- Carries 10 A from a rocking switch contact to the socket's active clip, and is the contact's pivot.
- Datum: middle of the pivot line; x right.
- Contact: two wings, 2.4 high and 0.8 thick, reach out to x ±5.55, their backs 0.4 in front of the line. They rock 22° each way, pressed back with up to 12 N, and must not fall off when the switch is turned over. In the off position the tail stops against this part, 4.65 behind the line.
- Clip: 2.5 rivet at x −6.9, 0.2 in front, 20.7 below. The clip's back leans forward 40° from vertical.
- Switch body: a wall to lie on rises backwards at 40° through a point 5.8 in front and 13.9 below. A seat 5.45 behind the line, in a pocket that holds this part by a press fit: 10.52 wide from the seat to 1 behind the line, then 11.5 wide to 1.8 in front. Along both sides the pocket is 4.62 high, with its roof 1.66 above the line.
- Supply terminal: nearest edge 7.3 behind, 4.5 above. Keep 3 mm away.
- 100,000 a year.

Pivot and conductor can be one strip, which saves a joint in the live path. It is 0.8 mm brass, blanked, formed on a multi-slide and silvered, because the current leaves the contact through the pivot. It is 5.6 mm wide, but 4.1 where it steps sideways, so 10 A makes 3 A/mm² there.

From the rivet it runs up the clip's back, turns back along the sloping wall, steps sideways to the middle there and ends in an upright U. The U's base rests on the seat and stops the contact's tail. The U is 10.6 mm wide and 4.7 high, so the pocket grips it by 0.08 each way.

Each cheek has a crest of R0.4 on the pivot line. Its flanks fall away at 32°, so a wing tilted by 22° stays clear of them. A hook 1.8 mm in front of the line keeps the wing on; the tilted wing's corner reaches about 1.6. The hook is open at the top, where the contact slides in. The pocket's roof then shuts it: the roof is 1.66 above the line and the tilted wing reaches 1.56, so the contact can't slide out when the switch is turned over.

The U ends 1.7 mm above the line, which leaves 3.4 mm to the supply terminal.

The model, in CadQuery:

```python
"""Active link, placed as in the whole outlet: the middle of the pivot line is at (0, -0.37, 56.62), y runs backwards and z up."""

from math import cos, radians, sin, tan
import cadquery as cq

DECK_TILT = 28
DECK = cq.Location((0, -18.7, 58.5), (1, 0, 0), 90 - DECK_TILT)  # under the middle of the rocker
PIVOT_DEEP = 4
FACE_TILT = 40
FACE_EDGE = 3
FACE_LOW = 22
FACE = cq.Location((0, -FACE_EDGE, 0), (1, 0, 0), 90 + FACE_TILT) * cq.Location((0, FACE_LOW, 0))  # middle of the socket
LIVE_R, PIN_LEAN = 7.92, 30
ACTIVE = cq.Location((0, 0, 0), (0, 0, 1), -PIN_LEAN) * cq.Location((-LIVE_R, 0, 0))
SWING = 16


def position(location):
    return cq.Vector(*location.toTuple()[0])


PIVOT = position(DECK * cq.Location((0, 0, -PIVOT_DEEP)))
TIP_R = 1.2
REACH = 17
BRASS = 0.8
PUNCH_R = 0.3
ROCK, CREST_R, NOSE_DROP = 22, 0.4, 1
BLADE_TAIL = 5
TRACK = -NOSE_DROP - TIP_R - BRASS / 2
THROW = REACH * sin(radians(SWING / 2))
FULCRUM_Y = PIVOT.y + REACH * cos(radians(SWING / 2)) - NOSE_DROP / cos(radians(ROCK)) - THROW * tan(radians(ROCK))
FULCRUM = cq.Location((0, FULCRUM_Y, PIVOT.z), (1, 0, 0), 90 + ROCK)
HEEL_Y = position(FULCRUM * cq.Location((0, -BLADE_TAIL, TRACK - BRASS / 2))).y + BRASS / 2
CHEEK_X, CHEEK_LOW, CHEEK_HIGH, CREST_SLOPE, HOOK_AT, HOOK_T, HOOK_TIP = 4.9, -3, 1.7, 32, 1.8, 1.3, 0.6
HOOK_R = 1.2  # the hook's throat follows the wing's corner, and keeps the contact from sliding down
APEX = CREST_R / cos(radians(CREST_SLOPE))
VALLEY = APEX - CHEEK_HIGH * tan(radians(CREST_SLOPE))
CHEEK = [(CHEEK_HIGH, VALLEY, PUNCH_R), (0, APEX, CREST_R), (-CHEEK_HIGH, VALLEY, PUNCH_R), (-CHEEK_HIGH, HOOK_AT, HOOK_R),
         (HOOK_TIP, HOOK_AT, PUNCH_R), (HOOK_TIP, HOOK_AT + HOOK_T, PUNCH_R), (CHEEK_LOW, HOOK_AT + HOOK_T, PUNCH_R)]  # up, forward, radius
YOKE_LINE = [(-CHEEK_X, FULCRUM_Y - HOOK_AT - HOOK_T), (-CHEEK_X, HEEL_Y), (CHEEK_X, HEEL_Y), (CHEEK_X, FULCRUM_Y - HOOK_AT - HOOK_T)]
LINK_W = 5.6
EYE_R = 2
JOG = (27.6, 35)
CLIP_DEEP = 25
RIVET_HOLE = 2.6
RIVET_HEAD = 3.8
CLIP = FACE * ACTIVE * cq.Location((0, 0, -CLIP_DEEP))
SPINE = 12.8
EYE, KNEE = (position(FACE * cq.Location((0, v, -CLIP_DEEP - BRASS / 2)))
             for v in (position(ACTIVE).y - RIVET_HEAD, SPINE + BRASS / 2))
LINK_LINE = [(EYE.y, EYE.z), (KNEE.y, KNEE.z), (HEEL_Y, KNEE.z + (HEEL_Y - KNEE.y) * tan(radians(FACE_TILT))),
             (HEEL_Y, PIVOT.z + CHEEK_HIGH)]


def strip(workplane, points, t, r):
    """The section of a strip t thick, bent with inside radius r along a middle line."""
    middle = [cq.Vector(*point) for point in points]
    section = None
    for run in (middle, middle[::-1]):  # along the left side, then back along the other
        ways = [(b - a).normalized() for a, b in zip(run, run[1:])]
        sides = [cq.Vector(-way.y, way.x) * (t / 2) for way in ways]
        if section is None:
            start = run[0] - sides[0]
            section = workplane.moveTo(start.x, start.y)
        start = run[0] + sides[0]
        section = section.lineTo(start.x, start.y)
        for i, corner in enumerate(run[1:-1]):
            setback = (r + t / 2) * tan(ways[i].getAngle(ways[i + 1]) / 2)
            a = corner - ways[i] * setback + sides[i]
            b = corner + ways[i + 1] * setback + sides[i + 1]
            section = section.lineTo(a.x, a.y).tangentArcPoint((b.x, b.y), relative=False)
        end = run[-1] + sides[-1]
        section = section.lineTo(end.x, end.y)
    return section.close()


def yoke():
    cheek = cq.Sketch().polygon([(CHEEK_HIGH, -10), *[corner[:2] for corner in CHEEK], (CHEEK_LOW, -10), (CHEEK_HIGH, -10)])
    for up, forward, r in CHEEK:
        cheek = cheek.reset().vertices(cq.selectors.NearestToPointSelector((up, forward, 0))).fillet(r)
    side = (
        cq.Workplane(cq.Plane((0, FULCRUM_Y, PIVOT.z), (0, 0, 1), (1, 0, 0)))
        .placeSketch(cheek.reset())
        .extrude(CHEEK_X + BRASS, both=True)
    )
    base = cq.Workplane("XY", origin=(0, 0, PIVOT.z + CHEEK_LOW))
    return strip(base, YOKE_LINE, BRASS, BRASS).extrude(CHEEK_HIGH - CHEEK_LOW).intersect(side)


x = position(ACTIVE).x
middle = [(x, -20), (x, -JOG[0]), (0, -JOG[1]), (0, -50)]
outline = (
    cq.Workplane(cq.Plane(FACE * cq.Plane.XZ().location))
    .polyline([(u - LINK_W / 2, w) for u, w in middle] + [(u + LINK_W / 2, w) for u, w in middle[::-1]])
    .close()
    .extrude(30, both=True)
)
rivet_hole = cq.Workplane(cq.Plane(CLIP)).circle(RIVET_HOLE / 2).extrude(1.5, both=True)

result = (
    strip(cq.Workplane("YZ"), LINK_LINE, BRASS, BRASS)
    .extrude(12, both=True)
    .intersect(outline)
    .faces("<Z").edges("not |X").fillet(EYE_R)
    .cut(rivet_hole)
    .union(yoke())
)
```
